Three arm controllers stand in the bottom of a training bench and need a shelf, 50 a year. Take the middle of the bench as datum. Four rails, 40 mm wide and 760 mm long, run front to back with their tops level, centred at x = ±190 and ±560 mm; each has an 8 mm T-slot along its top. The controllers weigh 5.5 kg each, measure 300 × 220 mm and stand at x = −380, 0 and 380 mm. Each has two 2 mm thick ears with 4.5 mm holes, 120 mm in front of and behind its middle. The frame's legs leave 760 mm of depth. The cabinet is dry inside, and fitters reach in by hand.

The controllers stand between the rails, so the shelf has to span up to 340 mm under each. I use flat 2 mm sheet. Counting only a strip 220 mm deep, 54 N over 340 mm gives 16 MPa and sags about 0.9 mm. A 1 mm sheet would sag eight times as much.

The sheet measures 1160 × 750 mm. It ends flush with the outer rails and clears the legs by 5 mm at front and back. Four 6.6 mm holes at ±560 and ±300 mm lie over the outer rails' slots, for M6 screws into T-nuts.

Six 3.2 mm holes take 4.2 mm tapping screws through the controllers' ears. They all fall between the rails, so the screw points come out in free air.

Laser cutting makes the outline and holes at once, with no folds. Galvanised sheet needs no paint in a dry cabinet. The outer edges are broken 0.3 mm for the fitters' hands; the round holes stay sharp so that the screws bite.

The model, in OpenSCAD:

```openscad
// Shelf.

$fn = 96;

CLEARANCE = 6.6; // M6
EDGE_BREAK = 0.3; // of the cut edges that a hand meets
TAPPING_PILOT = 3.2;
SHELF = [1160, 750];
SHELF_THICK = 2;
SHELF_SCREWS = [1120, 600];
CONTROLLER = [300, 220, 110];
CONTROLLER_X = [-380, 0, 380];
CORNER_RADIUS = 5;

eps = 0.01;

function corners(across) = [for (i = [-1, 1], j = [-1, 1]) [i * across.x / 2, j * across.y / 2]];

CONTROLLER_EARS = [for (y = [-1, 1]) [0, y * (CONTROLLER.y / 2 + 10)]]; // their screws come out between the cross rails

// Both edges of the sheet's outline are broken. Those of its round holes stay sharp, for the tapping screws.
module sheet(size, thick, r) {
    hull()
        for (p = corners(size - [2 * r, 2 * r]))
            translate(p) {
                cylinder(r = r - EDGE_BREAK, h = thick);
                translate([0, 0, EDGE_BREAK])
                    cylinder(r = r, h = thick - 2 * EDGE_BREAK);
            }
}

module hole(d) {
    translate([0, 0, -eps])
        cylinder(d = d, h = SHELF_THICK + 2 * eps);
}

module shelf() {
    difference() {
        sheet(SHELF, SHELF_THICK, CORNER_RADIUS);
        for (p = corners(SHELF_SCREWS))
            translate(p)
                hole(CLEARANCE);
        for (x = CONTROLLER_X, ear = CONTROLLER_EARS)
            translate([x + ear.x, ear.y])
                hole(TAPPING_PILOT);
    }
}

shelf();
```
